Floor of a round indoor robot base; 200 a year. Millimetres from the robot's middle, x to its left, y rearward.
- Shell: 496 inside diameter.
- Tyres 165 x 45 at (±198, 0), on 26 wide arms at x ±143 that swing through the plate's level. Rear casters, 66 square, ride on the arms at (±92, 161).
- Arm pivots below: M5 on 38 x 16, dowels 4 mm, 38 apart, about (±143, 105); 460 N up each. Arm screws, 8 mm, swing at (±143, 63); a 24 mm rubber ring under each head lands on the plate and ends the arm's droop.
- Front casters below: M6 on 50 square about (±110, -158); 350 N each.
- Battery 190 x 154 passes the middle; its well: M5 (±70, ±93); strap: M4 (±12, ±93).
- Side walls: inner faces x ±103, 3 thick, tabs 16 long at y ±90.
- Tray posts: M5 (±86; -200, -106, 93).
- Motor drive: M4 on 120 x 85 about (0, -151).
- Further M4 and M3 units by their drawings.
- Leads, in rubber grommets: the battery's and the rear cliff sensor's through a 50 x 18 slot about (22, 117), the front cliff sensors' through an 11 mm hole at (0, -207).

The plate ties the front casters, pivots and side walls together, so flatness and hole positions matter most. I cut it by laser from 5 mm S235, which welds well and gives an M5 thread six turns.

The outline is a 492 mm disc with a bay on each side for tyre, arm and rear caster. A tongue stands into each bay to carry the pivot. Without any prop, 460 N at 37 mm from the side wall bends its 73 mm root to 17,000/304 = 56 MPa on average, well under the 235 MPa yield.

The battery opening has 2 mm of play all round. Between it and the bay only 11 mm of plate is left. The side wall stands on that strip and stiffens it.

The front casters get 8 mm holes for the pilots of weld nuts. The arm screws pass slots of 22 x 10 mm. A 3 mm nose on the tongue's rear edge gives the arm's tail a solid landing before the screw reaches its slot's end.

The model, in build123d:

```python
"""Base plate."""

import math
from build123d import *

DRUM_R = 250
BASE_T = 5
BASE_R = 246
UPRIGHT_X = 103
UPRIGHT_T = 3
TAB_Y, TAB_L, TAB_PLAY = 90, 16, 0.6
WELL_SCREW_X, STRAP_SCREW_X, WELL_SCREW_Y = 70, 12, 93
RISER_AT = (22, 117)
RISER_HOLE = (50, 18)
BATTERY_SIZE = (190, 154, 114)
BATTERY_CORNER = 4
BATTERY_PLAY = 2
SPACER_X, SPACER_YS = 86, (-200, -106, WELL_SCREW_Y)
SPACERS = [(s * SPACER_X, y) for y in SPACER_YS for s in (1, -1)]
REAR_Y = 230
REAR_SCREWS = [(s * x, REAR_Y - 14) for x in (30, 75) for s in (1, -1)]
ARM_X = 143
ARM_W = 26
ARM_L = 105
CLEVIS_SCREW_PITCH = (38, 16)
DOWEL_D = 4
DROOP_Y = 63
DROOP_SLOT = (22, 10)
CASTER_PITCH = 50
CASTER_FRONT = (110, -158)
CASTER_REAR = (92, 161)
CASTERS = {"front left": (1, CASTER_FRONT), "front right": (-1, CASTER_FRONT), "rear left": (1, CASTER_REAR), "rear right": (-1, CASTER_REAR)}
BAY_X, BAY_WHEEL_X, BAY_TONGUE_X, BAY_CASTER_X, BAY_END_X = 108, 172, 169, 55, 90
BAY_MOUTH, BAY_FRONT, BAY_ARM, BAY_TONGUE, BAY_CASTER = -124, -92, -52, (48, 80, 121), 200
DROOP_NOSE = 3  # on the tongue's rear edge: the arm's tail lands on it once the droop ring is squeezed, and keeps the droop screw off its slot's end
DRIVE_AT = (0, -151)
DRIVE_PITCH = (120, 85)
FUSES_AT = (-8, 160)
FUSES_EAR = (-26, -34)
RELAY_AT = (-150, -105)
RELAY_PITCH = 44
CLIFF_FRONT = (36, -214)
CLIFF_SPLAY = 29
CLIFF_REAR_Y = 218
CLIFF_PITCH = 37
CLIFF_LEAD = (0, -207)
CLIFF_LEAD_HOLE = 11
CLEAR = {3: 3.4, 4: 4.5, 5: 5.5, 6: 6.6, 8: 9}
WELD_NUTS = {6: (11, 5, 8), 8: (14, 6.5, 10.5)}  # DIN 929: across flats, height, hole for the pilot
LOW = (Align.CENTER, Align.CENTER, Align.MIN)
CUT = Mode.SUBTRACT
SIDES = (1, -1)


def grid(pitch, at=(0, 0)):
    """The four corners of a hole pattern."""
    return [(at[0] + i * pitch[0] / 2, at[1] + j * pitch[1] / 2) for i in SIDES for j in SIDES]


def mirrored(points):
    return [(s * x, y) for x, y in points for s in SIDES]


def polar(radius, angle, z=0):
    """A place round the drum."""
    return Vector(radius * math.sin(math.radians(angle)), -radius * math.cos(math.radians(angle)), z)


def outline(corners, plane=Plane.XY):
    """A sketch through corners (u, v) or (u, v, radius)."""
    with BuildSketch(plane) as sketch:
        with BuildLine():
            Polyline(*[c[:2] for c in corners], close=True)
        make_face()
        for u, v, *radius in corners:
            if radius:
                fillet(sketch.vertices().sort_by_distance((u, v, 0))[0], radius[0])
    return sketch.sketch


def rod(d, z0, z1, at=((0, 0),), mode=Mode.ADD):
    with Locations(*[(x, y, z0) for x, y in at]):
        Cylinder(d / 2, z1 - z0, align=LOW, mode=mode)


def bore(d, z0, z1, at=((0, 0),)):
    rod(d, z0, z1, at, CUT)


def slab(w, l, z0, z1, r=0, at=((0, 0),), mode=Mode.ADD):
    with BuildSketch(Plane.XY.offset(z0)) as sketch:
        with Locations(*at):
            RectangleRounded(w, l, r) if r else Rectangle(w, l)
    extrude(sketch.sketch, z1 - z0, mode=mode)


DROOP_SCREWS = mirrored([(ARM_X, DROOP_Y)])
WELL_SCREWS, STRAP_SCREWS = grid((2 * WELL_SCREW_X, 2 * WELL_SCREW_Y)), grid((2 * STRAP_SCREW_X, 2 * WELL_SCREW_Y))
CASTER_PLACES = [(side * x, y) for side, (x, y) in CASTERS.values()]
FRONT_CASTER_SCREWS = [p for at in CASTER_PLACES[:2] for p in grid((CASTER_PITCH, CASTER_PITCH), at)]
CLEVIS_SCREWS = [p for s in SIDES for p in grid(CLEVIS_SCREW_PITCH, (s * ARM_X, ARM_L))]
DOWELS = [(s * ARM_X + k * CLEVIS_SCREW_PITCH[0] / 2, ARM_L) for s in SIDES for k in SIDES]
CLIFF_EARS = mirrored([(CLIFF_PITCH / 2, 0)])
CLIFFS = {"cliff left": (*CLIFF_FRONT, CLIFF_SPLAY), "cliff right": (-CLIFF_FRONT[0], CLIFF_FRONT[1], -CLIFF_SPLAY), "cliff rear": (0, CLIFF_REAR_Y, 180)}
CLIFF_SCREWS = [tuple(Vector(x, y) + polar(ear, angle + 90))[:2] for x, y, angle in CLIFFS.values() for ear, _ in CLIFF_EARS]
RELAY_SCREWS = [(RELAY_AT[0] + s * RELAY_PITCH / 2, RELAY_AT[1]) for s in SIDES]
FUSES_EARS = [(s * FUSES_EAR[0], s * FUSES_EAR[1]) for s in SIDES]
FUSE_SCREWS = [(FUSES_AT[0] + x, FUSES_AT[1] + y) for x, y in FUSES_EARS]
DRIVE_SCREWS = grid(DRIVE_PITCH, DRIVE_AT)
BASE_UNIT_SCREWS = DRIVE_SCREWS + FUSE_SCREWS + RELAY_SCREWS + REAR_SCREWS
BASE_TAPS = {5: WELL_SCREWS + SPACERS, 4: BASE_UNIT_SCREWS + STRAP_SCREWS, 3: CLIFF_SCREWS}

front, wide, rear = BAY_TONGUE
nose_x, nose_y = ARM_X - ARM_W / 2, rear + DROOP_NOSE
bay = [(DRUM_R, BAY_MOUTH), (BAY_WHEEL_X, BAY_FRONT, 10), (BAY_WHEEL_X, BAY_ARM, 4), (BAY_X, BAY_ARM, 4), (BAY_X, front, 4), (ARM_X + ARM_W / 2, front, 4), (BAY_TONGUE_X, wide, 10), (BAY_TONGUE_X, nose_y, 2),
       (nose_x + DROOP_NOSE, nose_y, 2), (nose_x, rear, 4), (BAY_CASTER_X, rear, 10), (BAY_CASTER_X, BAY_CASTER, 10), (BAY_END_X, BAY_CASTER, 6), (BAY_END_X, DRUM_R), (DRUM_R, DRUM_R)]
with BuildPart() as base:
    with BuildSketch() as shape:
        Circle(BASE_R)
        for s in SIDES:
            add(outline([(s * x, *rest) for x, *rest in bay[::s]]), mode=CUT)
        fillet([v for v in shape.vertices() if math.hypot(v.X, v.Y) > BASE_R - 0.1], 3)
    extrude(amount=BASE_T)
    slab(BATTERY_SIZE[0] + 2 * BATTERY_PLAY, BATTERY_SIZE[1] + 2 * BATTERY_PLAY, 0, BASE_T, BATTERY_CORNER + BATTERY_PLAY, mode=CUT)
    slab(UPRIGHT_T + TAB_PLAY, TAB_L + TAB_PLAY, 0, BASE_T, at=grid((2 * UPRIGHT_X + UPRIGHT_T, 2 * TAB_Y)), mode=CUT)
    with BuildSketch():
        with Locations(RISER_AT):
            SlotOverall(*RISER_HOLE)
        with Locations(*DROOP_SCREWS):
            SlotOverall(*DROOP_SLOT, rotation=90)
    extrude(amount=BASE_T, mode=CUT)
    bore(CLIFF_LEAD_HOLE, 0, BASE_T, [CLIFF_LEAD])
    for d, points in BASE_TAPS.items():
        bore(d, 0, BASE_T, points)
    bore(WELD_NUTS[6][2], 0, BASE_T, FRONT_CASTER_SCREWS)
    bore(CLEAR[5], 0, BASE_T, CLEVIS_SCREWS)
    bore(DOWEL_D + 0.1, 0, BASE_T, DOWELS)

result = base.part
```
